An outrigger, 15 mm wide and 25 mm high, is bolted to the outside of a sheet-metal box and carries one end of a cable chain. The 2 mm rear wall alone would flex, so it needs backing from inside.
- Datum: inner face of the rear wall and upper face of the floor. The bend between them has an inside radius of 2 mm.
- Two M5 screws, 45 mm long, enter the outrigger from inside the box at heights 34.5 and 47.5 mm. They need about 13 mm of thread in it.
- The lid's underside is 88.5 mm above the floor.
- Floor and lid each have M4 screws 10 and 23 mm from the wall.
- A side wall stands 13.5 mm from the screws' line.
- Load: 50 N up or down, 102 mm behind the wall.
- 50 pieces a year.

The load makes 5.1 N m at the wall. A pillar from floor to lid turns that into about 58 N at each end, which the two sheets take easily in their own plane.

The pillar is a block of 6061, 88.5 mm high, so it also supports the lid. Its 15 mm width matches the outrigger and stays clear of the side wall.

Its depth of 30 mm follows from the screws: 45 mm less 30 mm of pillar and 2 mm of wall leaves 13 mm in the outrigger. The same depth gives room for both M4 threads at each end, 10 mm deep.

The lower edge at the wall is cut off by 3 mm, because the floor's bend would otherwise hold the block away from both sheets.

CAD program (build123d, mm):

```python
"""Boom post. Ties floor, rear wall and lid of the box together behind the boom.
The rear wall's inner face is y = 0; the floor's upper face is z = -42, not z = 0."""

from build123d import *

Y = Vector(0, 1, 0)
Z = Vector(0, 0, 1)
BOTH = (-1, 1)
PITCH = {3: 0.5, 4: 0.7, 5: 0.8, 6: 1, 8: 1.25, 10: 1.5, 20: 2.5}
TAP_DRILL = {3: 2.5, 4: 3.3, 5: 4.2, 6: 5, 8: 6.8, 10: 8.5, 20: 17.5}
CLEAR = {3: 3.4, 4: 4.5, 5: 5.5, 6: 6.6, 8: 9, 10: 11}
BOX_Z = (-44, 48)
TRAY = 2
BOX_COVER = 1.5
BOOM = (17, -1)
BOOM_W = 15
BOOM_SCREWS = 6.5
BOOM_POST, BOOM_POST_SCREWS = 30, (10, 23)


def facing(origin, way, across=None):
    """A place at origin whose z points along way."""
    return Plane(origin=Vector(origin), x_dir=across, z_dir=way).location


def pegs(spots, way, d, length, mode=Mode.ADD):
    with Locations(*[facing(spot, way) for spot in spots]):
        Cylinder(d / 2, length, align=(Align.CENTER, Align.CENTER, Align.MIN), mode=mode)


def holes(spots, way, d, depth):
    pegs(spots, way, d, depth, Mode.SUBTRACT)


def tapped(spots, way, thread, depth):
    """Blind threads, drilled three pitches deeper."""
    holes(spots, way, TAP_DRILL[thread], depth + 3 * PITCH[thread])
    holes(spots, way, thread, depth)


BOOM_HOLES = [(BOOM[0], BOOM[1] + s * BOOM_SCREWS) for s in BOTH]

low, high = BOX_Z[0] + TRAY, BOX_Z[1] - BOX_COVER
with BuildPart() as post:
    with BuildSketch(Plane.YZ):
        Polygon((0, low + 3), (3, low), (BOOM_POST, low), (BOOM_POST, high), (0, high), align=None)
    extrude(amount=BOOM_W / 2, both=True)
    holes([(0, 0, z) for _, z in BOOM_HOLES], Y, CLEAR[5], BOOM_POST)
    for z, way in ((low, Z), (high, -Z)):
        tapped([(0, y, z) for y in BOOM_POST_SCREWS], way, 4, 10)

result = post.part
```
